This plate closes the top of a delivery quadcopter's centre frame and ties the roots of its four arms together. Datum: the aircraft's centre, x across, y fore and aft, arms on the 45° diagonals.

Under it stand eight arm clamps, each 8 mm along the arm and 46 mm across, centred at radii 90 and 136. Each has M3 threads 19 mm either side of the arm's axis. At radius 90 an M3 stop screw also enters on the axis. M3 spacers, 6 mm across, stand at (±44, ±122) and on the x and y axes at radius 87.

The electronics rise through the middle and need a clear 145 mm circle. To clear the cover above, stay within 262 mm in x, 266 in y and 150 from the centre along the diagonals.

At full thrust an arm presses 1.1 kN down at its inner clamp and 1.2 kN up at its outer one. Outdoor use, sheltered. We need 200 a year, and every gram counts.

The clamps and spacers all end in one plane, so a flat plate does the job. I cut it by laser from 2 mm aluminium 7075-T6, strong for its weight, then tumble and anodise it. At 200 a year a stamping die would not pay.

The outline is 248 × 260 mm with the corners cut at 45°. That leaves 2.8 mm of plate beyond the outer clamps and stays inside the cover. A 156 mm opening clears the electronics, with 7.3 mm of metal left beside the nearest screw holes.

All screw holes are 3.4 mm, which lets M3 screws find threads in separately placed clamps. Between the two clamps of each arm I take out a 26 × 14 mm slot, 6 mm clear of both. Two side windows of 18 × 64 mm lie where nothing bears. Slots and windows together save about 20 g.

CAD program (OpenSCAD, mm):

```openscad
// Upper plate.

$fn = 96;

ARM_ANGLES = [225, 315, 45, 135];
CLEARANCE_3 = 3.4;
SHEET = 2;
UPPER_PLATE = [[72, 130], [124, 78]];
PLATE_CORNER = 4;
WINDOW_CORNER = 5;
ROOT_RS = [90, 136];
ROOT_BOLT_Y = 19;
SPACERS = [for (x = [-44, 44], y = [-122, 122]) [x, y]];
SIDE_WINDOW = [106, 18, 64]; // x of its middle, width, length
ARM_WINDOW = [113, 14, 26]; // radius of its middle, width, length
HATCH_D = 156; // the electronics rise through it, and come out downward
BELLY_SCREW_R = 87;
eps = 0.01;

function ring_of(r, count, first = 0) =
    [for (k = [0 : count - 1]) let (a = first + 360 * k / count) r * [cos(a), sin(a)]];

function reversed(points) = [for (i = [len(points) - 1 : -1 : 0]) points[i]];

// The corners of an outline that is symmetric both ways, from those of its first quarter.
function all_round(quarter) =
    let (half = concat(quarter, [for (p = reversed(quarter)) [p.x, -p.y]]))
    concat(half, [for (p = reversed(half)) [-p.x, p.y]]);

ROOT_BOLTS = [
    for (a = ARM_ANGLES, r = ROOT_RS, y = [-ROOT_BOLT_Y, ROOT_BOLT_Y])
        [r * cos(a) - y * sin(a), r * sin(a) + y * cos(a)]
];
STOP_SCREWS = ring_of(ROOT_RS[0], 4, ARM_ANGLES[0]);
BELLY_SCREWS = ring_of(BELLY_SCREW_R, 4);

// The plate's outline, hatch and all its screw holes.
module centre_plate(quarter, screws) {
    difference() {
        offset(r = PLATE_CORNER)
            offset(delta = -PLATE_CORNER)
                polygon(all_round(quarter));
        circle(d = HATCH_D, $fn = 360);
        for (p = concat(ROOT_BOLTS, SPACERS, BELLY_SCREWS, screws))
            translate(p)
                circle(d = CLEARANCE_3);
    }
}

module rounded_rectangle(width, length, r) {
    offset(r = r)
        square([width - 2 * r, length - 2 * r], center = true);
}

module slot(length, width) {
    hull()
        for (x = [-1, 1] * (length - width) / 2)
            translate([x, 0])
                circle(d = width);
}

module upper_plate() {
    linear_extrude(SHEET)
        difference() {
            centre_plate(UPPER_PLATE, STOP_SCREWS);
            for (x = [-SIDE_WINDOW[0], SIDE_WINDOW[0]])
                translate([x, 0])
                    rounded_rectangle(SIDE_WINDOW[1], SIDE_WINDOW[2], WINDOW_CORNER);
            for (a = ARM_ANGLES)
                rotate(a)
                    translate([ARM_WINDOW[0], 0])
                        slot(ARM_WINDOW[2], ARM_WINDOW[1]);
        }
}

upper_plate();
```
